At the mouth of a chain conveyor, a finger keeps pallets out of the lift shaft. The finger's base is bolted to an upright plate, the seat, and a pair of gussets must carry that seat from the conveyor's first cross tie.

The tie is a 50 mm square tube with 6 mm corner radii. Take its top front edge as datum. The seat's back face stands 135 mm in front, from 34 mm below the datum to 81 mm above. A 30 mm shaft crosses over the gussets, 125 mm in front and 104 mm up to its axis.

If a pallet is driven against the finger, the chains can push with 6.3 kN, forward and about 190 mm above the datum. The two gussets share it. Dry warehouse; 80 pieces a year.

The push acts high above the tie, so the gusset mainly has to resist tipping. Each takes 3.15 kN. Where it meets the tie it is 83 mm high, and the push is 193 mm above the middle of that section: 0.61 kN·m. A plate of 10 mm S235 then sees about 53 MPa in bending and 4 MPa in tension.

The plate hooks over the tie. Its legs reach 44 mm down the front face and 44 mm along the top. The near corner's radius takes 6 mm of each, so the plate lies on 38 mm of flat on either face. It stops 6 mm short of the far corners, and the welds leave out the near one, so they run on flat metal and not on the radii.

At the seat it is as tall as the seat itself, 115 mm. The top edge falls from 81 mm there to 25 mm over the tie, and passes under the shaft. The outline is laser cut, with no bends or holes, and powder coated after welding.

CAD program (build123d, mm):

```python
"""Seat gusset.

The origin lies on the seat's back face, 135 in front of the tie's top front edge and 11 above it.
X runs back toward the tie, Y up, and Z through the plate's thickness.
"""

from build123d import *

Z = Vector(0, 0, 1)
SQUARE = (50, 50, 3)
TUBE = SQUARE[0]
PLATE = 10
BLOCKER_DROP = 40
MOUTH_Y = 40
MOUTH_Z = 485
MOUTH_SEAT = (180, 115)
FEED_Z = 474
FEED_TIES = (-130, -1300)


def plate(corners, t, holes=(), r=0):
    """Flat piece on XY from its corners, rounded by r, with holes (x, y, d)."""
    with BuildPart() as piece:
        with BuildSketch() as outline:
            Polygon(*corners, align=None)
            if r:
                fillet(outline.vertices(), r)
            for x, y, d in holes:
                with Locations((x, y)):
                    Circle(d / 2, mode=Mode.SUBTRACT)
        extrude(amount=t, dir=Z)
    return piece.part


MOUTH_SEAT_TOP = BLOCKER_DROP + 30

tie, top = MOUTH_Y - PLATE - FEED_TIES[0] - TUBE / 2, FEED_Z - MOUTH_Z

result = plate([(0, MOUTH_SEAT_TOP - MOUTH_SEAT[1]), (tie, top - TUBE + 6), (tie, top), (tie + TUBE - 6, top), (tie + TUBE - 6, top + 25), (0, MOUTH_SEAT_TOP)], PLATE)
```
